- Lit window in the back of a store robot. It shows shoppers an even patch of colour and hides the lamps behind it.
- It sits inside the robot's cover, behind an opening of 214 × 105 with corners of 20.
- The cover leans forward by 4° and bows outward across its width, with a radius of about 2.8 m.
- The light comes from an LED board 120 × 60, centred on the opening and about 113 ahead of it.
- Trolleys and hands knock against it, and it is wiped with wet cloths.
- 300 a year.

The window needs to scatter light and survive trolleys. Opal polycarbonate, 2 thick, does both; acrylic would scatter as well but breaks more easily. With the LEDs 113 away, their spots spread into each other before they reach the sheet.

But a board of only 120 × 60 can't make the patch even. With LEDs spread all over it the window's ends get about 0.4 of the light in the middle, and its corners 0.3. The sheet can't make up for that. The same board also lights the robot's front window, from closer by, so the back needs a larger one of its own. I ask the board's designer for one of 180 × 120, with its LEDs in four equal groups, 155 × 95 apart about the same centre. Then the direct light stays within a fifth of that in the middle, all over the window. The size leaves room for a screw in each corner, outside the groups. The bulkhead that carries the board needs its standoffs moved to suit. A lead now climbs the bulkhead where two of them will stand, so I ask the bulkhead's designer to move that lead's two ties 15 outward as well.

I form it over a patch of the cover's own shape. Across its width the bow is only 2 to 3 mm, and a flat sheet could be bent that far by hand. But then the glue would have to hold the bend for good, and the long edges would lift in the middle while it set. Formed, the panel lies on the cover by itself, with an even glue line of 0.1.

It laps the opening by 8 on every side, 230 × 121 in all, which gives the bond its width. Nobody sees the outer edge, so it is sheared square, with no routing.

CAD program (build123d, mm):

```python
"""Rear panel, where it sits in the robot: the origin is on the floor under the robot's middle, with z up and y to the rear."""

import functools
import math
from build123d import *

ENDS = FRONT, REAR = -1, 1
WALL = 3  # formed covers
PANE = 2  # windows
HALF_WIDTH = 226
SIDE_DRAFT = 1.5  # the halves leave their forms front and rear
END_REACH = {FRONT: 256, REAR: 250}
END_BOW = 8
CORNER = {FRONT: 35, REAR: 55}
RING_Z = 244
RING_TAPE = (9, 1)
RING_STEP = (4.5, 9.5)
RING_PLAY = 2  # the cover hangs this far above the step of the light ring under it
BODY_Z, BODY_TOP = RING_Z + RING_TAPE[1] + RING_STEP[1] + RING_PLAY, 594
BODY_LEAN = 4
BODY_TOP_REACH, BODY_TOP_BOW = {FRONT: 243, REAR: 226.4}, {FRONT: 26, REAR: 7}
REAR_PANEL_Z, REAR_PANEL = 466, (214, 105, 20)
PANEL_LAP = 8
TOWER_HALF = 140
BOND = 0.1


def tan(angle):
    return math.tan(math.radians(angle))


def facing(end, reach=0, z=0, x=0):
    """An upright plane that looks out of the front or the rear."""
    return Plane((x, end * reach, z), x_dir=(-end, 0, 0), z_dir=(0, end, 0))


def half_plan(end, inset=0, half=HALF_WIDTH, reach=None, bow=END_BOW):
    """The front or rear half of the plan: drafted sides, round corners and a bowed end."""
    reach = (reach or END_REACH[end]) - inset
    x, y = half - inset - (reach - bow) * tan(SIDE_DRAFT), end * (reach - bow)
    with BuildSketch(mode=Mode.PRIVATE) as plan:
        with BuildLine():
            Polyline((-x, y), (inset - half, 0), (half - inset, 0), (x, y))
            ThreePointArc((x, y), (0, end * reach), (-x, y))
        make_face()
        fillet([v for v in plan.vertices() if abs(v.Y) > 1], CORNER[end] - min(inset, 25))
    return plan.sketch


BODY_TOP_PLAN = dict(half=HALF_WIDTH - (BODY_TOP - BODY_Z) * tan(BODY_LEAN), reach=BODY_TOP_REACH, bow=BODY_TOP_BOW)


@functools.cache
def body_form(end, wall=0):
    with BuildPart(mode=Mode.PRIVATE) as form:
        with BuildSketch(Plane.XY.offset(BODY_Z)):
            add(half_plan(end, wall))
        with BuildSketch(Plane.XY.offset(BODY_TOP)):
            add(half_plan(end, wall, BODY_TOP_PLAN["half"], BODY_TOP_REACH[end], BODY_TOP_BOW[end]))
        loft(ruled=True)
    return form.part


form = functools.partial(body_form, REAR)
end = REAR
z = REAR_PANEL_Z
size = REAR_PANEL

with BuildPart() as panel:
    with BuildSketch(facing(end, TOWER_HALF, z)):
        Rectangle(size[0] + 2 * PANEL_LAP, size[1] + 2 * PANEL_LAP)
    extrude(amount=HALF_WIDTH)
    add(form(WALL + BOND), mode=Mode.INTERSECT)
    add(form(WALL + BOND + PANE), mode=Mode.SUBTRACT)

result = panel.part
```
